Copper coils fed by a 220 V drive must be insulated from the steel slots of a motor stator, 96 mm long, whose winding reaches about 130 °C. From the motor axis, with x along the slot's centre line, half the slot runs through (38.3, 1.5), (39.5, 5.15) and (54.4, 9.14) mm, with 0.8 mm corner radii and a 3 mm mouth that the winding needle must pass. At each end the creepage from copper to steel must be at least 2 mm, under a plastic former that leaves 2.5 mm of height above the steel; a wedge pushed in after winding needs a ledge beside the mouth to rest on. With twelve slots a motor, 60,000 are needed a year.

Every bit of thickness here takes room from copper, so I use 0.2 mm PET, ordered as a laminate in a class F grade because of the 130 °C. A blank about 55 mm wide is cut on a steel-rule die and creased hot over a form, which is cheap tooling for a flat film part.

The liner follows the slot's floor and sides, with the same 0.8 mm corner radii. It then folds inward along the tooth shoes in two lips of 3.6 mm. These end about 0.25 mm short of the shoe tips, so the needle's 3 mm passage stays open, and they give the wedge its ledge.

The length is 100.8 mm. That leaves a cuff of 2.4 mm beyond the steel at each end, more than the 2 mm of creepage asked for and 0.1 mm less than the height under the former.

The model, in build123d:

```python
"""Slot liner."""

import math
from build123d import *

MODULE_L, MODULES = 16, 6
STACK_L = MODULE_L * MODULES
SLOTS, TOOTH_W, SHOE_ROOT, SLOT_FLOOR = 12, 10.5, 39.5, 54.4  # the root along the tooth, the floor along the slot
SHOE_TIP, SLOT_MOUTH, SLOT_R = 38.3, 3, 0.8
LINER_T = 0.2
LINER_LIP = 3.6
LINER_CUFF = 2.4
LINER_L = STACK_L + 2 * LINER_CUFF


def tan(degrees):
    return math.tan(math.radians(degrees))


def turn(point, degrees):
    c, s = math.cos(math.radians(degrees)), math.sin(math.radians(degrees))
    return (point[0] * c - point[1] * s, point[0] * s + point[1] * c)


HALF_SLOT = 180 / SLOTS


def slot_corners():
    """One side of a slot that lies along +x: shoe tip, shoe root and floor corner."""
    root = turn((SHOE_ROOT, TOOTH_W / 2), -HALF_SLOT)
    return [(SHOE_TIP, -SLOT_MOUTH / 2), root, (SLOT_FLOOR, root[1] - (SLOT_FLOOR - root[0]) * tan(HALF_SLOT))]


def liner_path():
    """The liner's outside, from lip to lip."""
    tip, root, corner = slot_corners()
    share = LINER_LIP / math.dist(tip, root)
    side = [(root[0] + (tip[0] - root[0]) * share, root[1] + (tip[1] - root[1]) * share), root, corner]
    return [*side, *[(x, -y) for x, y in side[::-1]]]


with BuildPart() as liner:
    with BuildSketch():
        with BuildLine():
            FilletPolyline(*liner_path(), radius=SLOT_R)
            offset(amount=LINER_T, side=Side.LEFT)
        make_face()
    extrude(amount=LINER_L, dir=(0, 0, 1))

result = liner.part
```
